- Encloses the belts on a pool robot's right flank and carries the outer bush of the front axle, loaded to 90 N.
- Datum: x outward from the middle plane, y rearward, z up from the floor.
- Hull side at x = 113. Bosses for 3.5 mm tapping screws end at x = 123, at (y, z) = (-128, 71), (-60, 41), (30, 66), (138, 38). The first has a round 7.15 mm seat, the last a slotted one.
- Front axle at (-180, 46), bush 10 mm outside. Rear axle, 7.95 mm, passes through at (170, 46).
- Belts and pulleys reach x = 139, with radii of 30 mm at the front axle, 13 at (-110, 25) and 21 at the rear.
- A round housing, radius 35, ends at x = 132 on the front axle.
- Belt tightener at (110, 55.3): a 5.6 × 11.5 mm tongue, set 6 mm up or down from outside.
- Wheel rims start at x = 143.5, the front hub at 147.5.
- Floor obstacles 6 mm; sun and chlorine; 50,000 a year.

The space between pulleys and wheels is only 4.5 mm, so the outer wall is 2.5 mm thick, from x = 140.2 to 142.7. Behind it I mould one long ASA tray with sides of about 2 mm. ASA stands the sun.

The outline wraps the pulleys and rises to 22 mm above the floor behind the small one. Its lowest point, at the nose, clears the floor by 8.8 mm. There the rim steps out to x = 129 and laps over the round housing.

The axle's 90 N needs a stiff path to the hull. The bush sits in a 15 mm boss that reaches into the wheel's hollow, and four hollow posts carry the load to the hull's bosses. Spigots on the first and last post fix the position, so the screws only clamp.

The rear axle gets a 9.45 mm hole and never touches. A 5.8 × 23.5 mm upright slot takes the tightener.

The part in build123d (millimetres):

```python
"""Right belt cover.

It is drawn at positive x and mirrored at the end, so the finished piece lies at negative x: outward is then -x.
"""

import math
from functools import cache
from itertools import pairwise
from build123d import *

WHEEL_R = 46
FRONT_Y = -180
WHEELBASE = 350
REAR_Y = FRONT_Y + WHEELBASE
ROLLER_Z, ROLLER_SPAN = 25, 72.9  # the span suits a belt of 275
ROLLER_ANGLE = -math.degrees(math.asin((WHEEL_R - ROLLER_Z) / ROLLER_SPAN))
ROLLER_Y = FRONT_Y + ROLLER_SPAN * math.cos(math.radians(ROLLER_ANGLE))
WALL = 2.5
DRAFT = math.tan(math.radians(1))
FILLET = 1.2
ROOT_FILLET = 0.6
HOLLOW_POST_D = 11.6
PILOT = 2.8
CLEAR = 3.9
SMALL_PILOT = 2.3
SPIGOT_D = 7
SPIGOT_L = 1.5
FLOOR_Z = 22
TUB_X = 113
TUB_FRONT = -143
CONE_BACK = -178
AXLE_D = 7.95
PULLEY_W = 11
OUTER_FLANGE = 1
INNER_PULLEY = 116
OUTER_PULLEY = INNER_PULLEY + PULLEY_W
PULLEY_END = OUTER_PULLEY + PULLEY_W + OUTER_FLANGE
TENSIONER = (110, 55.3)
STUD_D, TONGUE, TENSIONER_TRAVEL = 11.5, 5.6, 6  # its stud is clamped in a slot, which takes up 2.3 of belt or more each way
RING_X, RING_R = 129, 37.3  # nose of the belt cover
BELT_COVER_X = PULLEY_END + 1.2  # its inner face
BELT_COVER_SCREWS, BELT_COVER_SEAT = [(-128, 71), (-60, 41), (30, 66), (138, 38)], 123
HUB_X = 147.5


def outline(points, radius=0.0, grow=0.0, least=0.5):
    """A polygon with round corners, grown all round; no radius falls under the least."""
    turn = math.copysign(1, sum(a[0] * b[1] - a[1] * b[0] for a, b in pairwise([*points, points[0]])))
    corners = [Vector(p) for p in points][:: int(turn)]
    normals = [(b - a).normalized().cross(Vector(0, 0, 1)) for a, b in pairwise(corners + corners[:1])]
    grown = [p + (m + n) * (grow / (1 + m.dot(n))) for p, m, n in zip(corners, normals[-1:] + normals, normals)]
    face = Face(Wire.make_polygon(grown))
    if radius:
        for p, m, n in zip(grown, normals[-1:] + normals, normals):
            face = face.fillet_2d(max(radius + math.copysign(1, m.cross(n).Z) * grow, least), [face.vertices().sort_by_distance(p)[0]])
    return face


def prism(face, start, end, plane=Plane.XY):
    return Solid.extrude(plane.offset(start) * face, plane.z_dir * (end - start))


def turned(profile, plane=Plane.XY):
    """A (radius, height) profile, revolved about the plane's z."""
    return plane * Solid.revolve(Face(Wire.make_polygon([(r, 0, z) for r, z in profile])), 360, Axis.Z)


def post(d, tip, root, at=(0, 0), plane=Plane.XY, draft=DRAFT):
    """A round boss or core pin: d across at its tip, and wider by its draft toward its root."""
    return turned([(0, tip), (d / 2, tip), (d / 2 + draft * abs(root - tip), root), (0, root)], plane.shift_origin(plane.from_local_coords(at)))


def pin(d, start, end, at=(0, 0), plane=Plane.XY):
    return post(d, start, end, at, plane, 0)


def pilot(d, mouth, floor, at=(0, 0), plane=Plane.XY):
    """A cored hole with a lead-in at its mouth. A screw's pilot tapers by half a degree; a seat doesn't."""
    lead, taper = math.copysign(0.4, floor - mouth), abs(floor - mouth) * DRAFT * 0.28 * (d in (PILOT, SMALL_PILOT))
    return turned([(0, mouth - lead), (d / 2 + 0.4, mouth - lead), (d / 2 + 0.4, mouth), (d / 2 + taper, mouth + lead), (d / 2 - taper, floor), (0, floor)], plane.shift_origin(plane.from_local_coords(at)))


def box_points(x0, x1, y0, y1):
    return [(x0, y0), (x1, y0), (x1, y1), (x0, y1)]


def edges_at(shape, level, axis=Axis.Z):
    """The edges that lie at that level."""
    return [edge for edge in shape.edges() if all(abs((edge @ t).dot(axis.direction) - level) < 1e-3 for t in (0, 0.5, 1))]


def eased(solid, radius, level, axis=Axis.Z):
    """The solid with its edges at that level rounded. Cut out of a piece, it leaves a round inside corner."""
    return solid.fillet(radius, edges_at(solid, level, axis))


def tangent_ways(circles):
    """For the straight from each circle to the next, the angle of its outward normal in radians."""
    return [math.atan2(b[1] - a[1], b[0] - a[0]) - math.acos((a[2] - b[2]) / math.dist(a[:2], b[:2])) for a, b in pairwise([*circles, circles[0]])]


def hull(circles, grow=0.0):
    """The outline round circles (x, y, radius) that are listed anticlockwise. One of negative radius dents it from outside."""
    ways = tangent_ways(circles)

    def rim(circle, way):
        return circle[0] + (circle[2] + grow) * math.cos(way), circle[1] + (circle[2] + grow) * math.sin(way)

    edges = []
    for (a, b), before, way in zip(pairwise([*circles, circles[0]]), ways[-1:] + ways, ways):
        wrap = (way - before) % math.copysign(math.tau, a[2])
        edges += [Edge.make_three_point_arc(rim(a, before), rim(a, before + wrap / 2), rim(a, way)), Edge.make_line(rim(a, way), rim(b, way))]
    return Wire(edges)


def drafted_hull(circles, start, end, grow_start=0.0, grow_end=0.0, plane=Plane.XY):
    return Solid.make_loft([plane.offset(z) * hull(circles, g) for z, g in ((start, grow_start), (end, grow_end))], ruled=True)


def hollow_post(at, foot, top, plane=Plane.XY):
    """A deep post that takes a screw from its open foot: its outside, and what is cored out."""
    way = math.copysign(1, top - foot)
    return post(HOLLOW_POST_D, top, foot, at, plane), [post(7.4, top - way * WALL, foot - way, at, plane), pin(CLEAR, top - way * 4, top + way, at, plane)]


BELT_COVER = [(FRONT_Y, WHEEL_R, RING_R), (ROLLER_Y, ROLLER_Z, 15.5), (ROLLER_Y + 32, FLOOR_Z - 20, -20), (REAR_Y, FLOOR_Z + 28, 28)]
BELT_COVER_RIM = [(RING_X, -260), (RING_X, CONE_BACK + 4), (TUB_X + 0.3, TUB_FRONT - 2.4), (TUB_X + 0.3, 240)]  # in plan: it steps out to make room for the round housing (the cone)


@cache
def make_belt_cover():
    face, outer, plane, (y, z) = BELT_COVER_X, BELT_COVER_X + WALL, Plane.YZ, TENSIONER
    posts = [hollow_post(at, outer, BELT_COVER_SEAT, plane) for at in BELT_COVER_SCREWS]
    located, reach = (BELT_COVER_SCREWS[0], BELT_COVER_SCREWS[-1]), TENSIONER_TRAVEL + STUD_D / 2
    with BuildPart() as cover:
        add(drafted_hull(BELT_COVER, BELT_COVER_RIM[-1][0], outer, 0.2, -0.3, plane))
        chamfer(cover.faces().sort_by(Axis.X)[-1].edges(), 0.8)
        add(eased(drafted_hull(BELT_COVER, TUB_X, face, -1.8, -2.3, plane), FILLET, face, Axis.X), mode=Mode.SUBTRACT)
        add(prism(outline([*BELT_COVER_RIM[:3], (TUB_X - 1, TUB_FRONT), (TUB_X - 1, BELT_COVER_RIM[0][1])]), -5, 100), mode=Mode.SUBTRACT)
        add([outside for outside, _ in posts] + [post(15, HUB_X - 0.5, face + 1, (FRONT_Y, WHEEL_R), plane)])
        fillet(edges_at(cover.edges(Select.NEW), face, Axis.X), ROOT_FILLET)
        add([post(SPIGOT_D, BELT_COVER_SEAT - SPIGOT_L, BELT_COVER_SEAT + 0.5, at, plane) for at in located])
        cuts = [core for _, cores in posts for core in cores] + [pin(CLEAR, BELT_COVER_SEAT - SPIGOT_L, BELT_COVER_SEAT, at, plane) for at in located]
        cuts += [pilot(10, face, HUB_X, (FRONT_Y, WHEEL_R), plane), pilot(AXLE_D + 1.5, face, outer + 1, (REAR_Y, WHEEL_R), plane)]  # the rear axle passes clear
        cuts += [prism(outline(box_points(y - TONGUE / 2 - 0.1, y + TONGUE / 2 + 0.1, z - reach, z + reach), 1), face - 1, outer + 1, plane)]  # the tensioner's slot
        add(cuts, mode=Mode.SUBTRACT)
    return cover.part


left = make_belt_cover()

with BuildPart() as piece:
    mirror(left, Plane.YZ)

result = piece.part
```
